The thumb holds a flying spinner by this wheel, which is fixed to the end of a steel shaft. Datum: the outward face of the toy's last ball bearing; distances run outward, toward the thumb.

- Shaft: 1.5 mm thick out to 0.4; knurled end, 1.4 mm, from 0.5 to 8.5. The part is fixed to it and takes its end thrust.
- Bearing: inner ring 2.3 mm across, to be backed by this part; the outer ring begins at 3.4 and turns.
- It passes a 5.0 mm hole at 2.5 to 3.3 and a 5.4 mm hole in the turning pod's lid at 4.3 to 5.3. Screw heads stand out to 6.1 at radius 12.3.
- Loads: 30 N pinch at the centre; 10 N sideways at the rim.
- A spinning point plugs into the thumb side by three squared pins, 1.3 mm across the corners and 1.05 across the flats, 1.5 long, on a 15.8 mm circle.
- The far finger's face is at -32.3; the grip may span 48.
- Low mass; 500,000 a year.

Reaching the bearing through the lid calls for a long, slim boss on a shallow wheel. It is one ABS moulding, 30 mm across and 3 mm deep, its rim 1.2 mm from the lid.

The boss tapers from 4.8 to 3.6 mm, so it clears both holes, and ends in a 2.6 mm face that backs the inner ring only. The 1.35 mm bore grips the knurl. It is blind, and the shaft lands on a floor 1 mm thick. If the knurl carried nothing, 30 N on the shaft's 1 mm end flat would be 38 MPa, close to ABS's yield; the knurled grip, over 7 mm long, takes part of it.

The web thickens from 1.5 mm near the rim to 2.7 toward the boss, against tilting. The rim still gives: at an estimated 14 N/mm it touches the lid near 17 N, so a pinch belongs at the centre. Two rows of six windows save mass; the three 1.2 mm pin holes lie in the ring between them.

The model, in build123d:

```python
"""Pod hub. Shallow finger wheel with a long boss, pressed on the spindle's knurled end until this bottoms.

The thumb's face lies at z = 0 and z rises toward the bearing, whose outward face, the brief's datum, is at z = 9.5.
"""

from build123d import *

SEAM = 39.1  # the level in the toy from which TUBE_END and the other heights count, above the end of the spinning point
TUBE_END = -18
SPINDLE_D = 1.5
SPINDLE_L = 38.8
END_D = 1.4
RUNNING_PLAY, KNURL_BITE = 0.12, 0.05
BEARING_W = 2
INNER_RING_D = 2.3
UPPER_BEARING_Z = -4
WASHER_T = 0.5
CLIP_T = 0.4
COLLAR_L = 1.6
END_PLAY = 0.3
WHEEL_W = 1.6
WHEEL_NOSE = 0.6
WHEEL_Z = UPPER_BEARING_Z + BEARING_W + WASHER_T
PROP_HUB_H = 4.8
PROP_Z = WHEEL_Z + WHEEL_NOSE + WHEEL_W
COLLAR_Z = PROP_Z + PROP_HUB_H
CLIP_Z = COLLAR_Z + COLLAR_L + END_PLAY
GUARD_HUB_Z = CLIP_Z + CLIP_T
HUB_R = 15
HEAD_SEAT, HEAD_PLAY = 4.35, 0.15
SPINDLE_Z = GUARD_HUB_Z + HEAD_SEAT + HEAD_PLAY
TIP_H = 11.6
TIP_PINS = 3
PIN_CIRCLE_R = 7.9
PIN_HOLE = 1.2
POD_HUB_Z = TIP_H - SEAM
POD_HUB_H = 3
POD_HUB_WEB = 1.5
POD_HUB_WALL = 1
POD_SPOKES = 6
POD_SPOKE_W = 1.7
POD_HUB_CROWN, POD_HUB_CROWN_R, POD_BOSS_FOOT_D, POD_BOSS_TOP_D = 2.7, 7, 4.8, 3.6  # the web thickens toward the tapered boss
POD_HUB_WINDOWS = [(4.6, 7.1), (9.2, 13.6)]
ON_FLOOR = (Align.CENTER, Align.CENTER, Align.MIN)


def section(points, plane=Plane.XZ):
    """A closed outline; a corner with a third number is rounded to that radius."""
    with BuildSketch() as sketch:
        with BuildLine():
            Polyline(*[p[:2] for p in points], close=True)
        make_face()
        for x, y, radius in (p for p in points if len(p) > 2):
            fillet(sketch.vertices().sort_by_distance((x, y, 0))[0], radius)
    return plane * sketch.sketch.face()


def window_row(inner, outer, count, spoke, corner):
    """The openings between two radii and straight spokes, one of which lies on x."""
    with BuildSketch() as row:
        Circle(outer)
        Circle(inner, mode=Mode.SUBTRACT)
        with PolarLocations(outer / 2, count):
            Rectangle(outer + 1, spoke, mode=Mode.SUBTRACT)
        fillet(row.vertices(), corner)
    return row.sketch


floor, top = SPINDLE_Z - SPINDLE_L - POD_HUB_Z, TUBE_END - POD_HUB_Z
bore, mouth = (END_D - KNURL_BITE) / 2, (SPINDLE_D + RUNNING_PLAY) / 2
with BuildPart() as hub:
    revolve(section([(0, 0), (HUB_R, 0, 0.5), (HUB_R + 0.1, POD_HUB_H), (HUB_R + 0.1 - POD_HUB_WALL, POD_HUB_H, 0.5), (HUB_R - POD_HUB_WALL, POD_HUB_WEB, 0.3),
                     (POD_HUB_CROWN_R, POD_HUB_CROWN), (POD_BOSS_FOOT_D / 2, POD_HUB_CROWN, 0.8), (POD_BOSS_TOP_D / 2, top - 0.6), (INNER_RING_D / 2 + 0.15, top),
                     (mouth, top), (mouth, top - 0.5), (bore, top - 0.8), (bore, floor), (0, floor)]), Axis.Z)
    for a, b in POD_HUB_WINDOWS:
        extrude(window_row(a, b, POD_SPOKES, POD_SPOKE_W, 0.8), POD_HUB_H, mode=Mode.SUBTRACT)
    with PolarLocations(PIN_CIRCLE_R, TIP_PINS):
        Cylinder(PIN_HOLE / 2, POD_HUB_H, align=ON_FLOOR, mode=Mode.SUBTRACT)

result = hub.part
```
